Wires wound into a motor's slots must not work out towards the spinning rotor or touch the iron at the slot's mouth. This piece closes one slot after its coil is in.

- Radii are from the core's axis. The slot starts at radius 16.2 mm, where it is 5.6 mm wide, and each side splays by 15 degrees. Its mouth to the bore is 2 mm wide.
- An insulating liner 0.25 mm thick covers the sides from radius 16.2 outward and is open at the mouth.
- The core is 80 mm long; the liner stands out 2 mm at each end.
- The coil needs about 48 mm² of the slot's 56 mm².
- 220 V, insulation class F (155 °C); the whole is varnished later.
- 60,000 a year.

Thin and heat-proof matter most here, because every tenth of a millimetre comes off the copper. Aramid paper 0.25 mm thick stands 155 °C and insulates. A solid bar would also close the slot, but it would take coil space.

The paper is die-cut as a strip about 11 mm wide and folded hot into a U. The web is 5.1 mm wide and spans the 2 mm mouth, so it rests on both tooth tips. The legs follow the 15 degree sides just inside the liner and reach out to radius 19.2. A spark from copper to iron would have to creep about 2.7 mm between the two papers. The coil presses the legs against the liner, and varnish then fixes them.

The corners have a 0.5 mm outside radius so that the paper folds without cracking. At 84 mm long, the wedge ends flush with the liner and covers the edges of the core.

The part in CadQuery (millimetres):

```python
"""Slot wedge."""

from math import cos, radians, tan
import cadquery as cq

CORE_L = 80
SLOTS = 12
TOOTH = 3
SLOT_IN = 16.2
PAPER_T, CUFF, WEDGE_LAP, WEDGE_R = 0.25, 2, 3, 0.5


def slot_half(r):
    """Half the width of a stator slot between parallel-sided teeth."""
    half = radians(180 / SLOTS)
    return r * tan(half) - TOOTH / 2 / cos(half)


def between_teeth(start, end, inset):
    corners = [(r, slot_half(r) - inset / cos(radians(180 / SLOTS))) for r in (end, start)]
    return [*corners, *[(r, -w) for r, w in corners[::-1]]]


def wedge_shape(inset=0):
    return (
        cq.Workplane("YZ")
        .polyline(between_teeth(SLOT_IN + inset, SLOT_IN + WEDGE_LAP, PAPER_T + inset))
        .close()
        .extrude(CORE_L + 2 * CUFF)
        .edges("|X and <Y")
        .fillet(WEDGE_R - inset)
    )


# a U that shuts the slot and laps inside the liner
result = wedge_shape().cut(wedge_shape(PAPER_T))
```
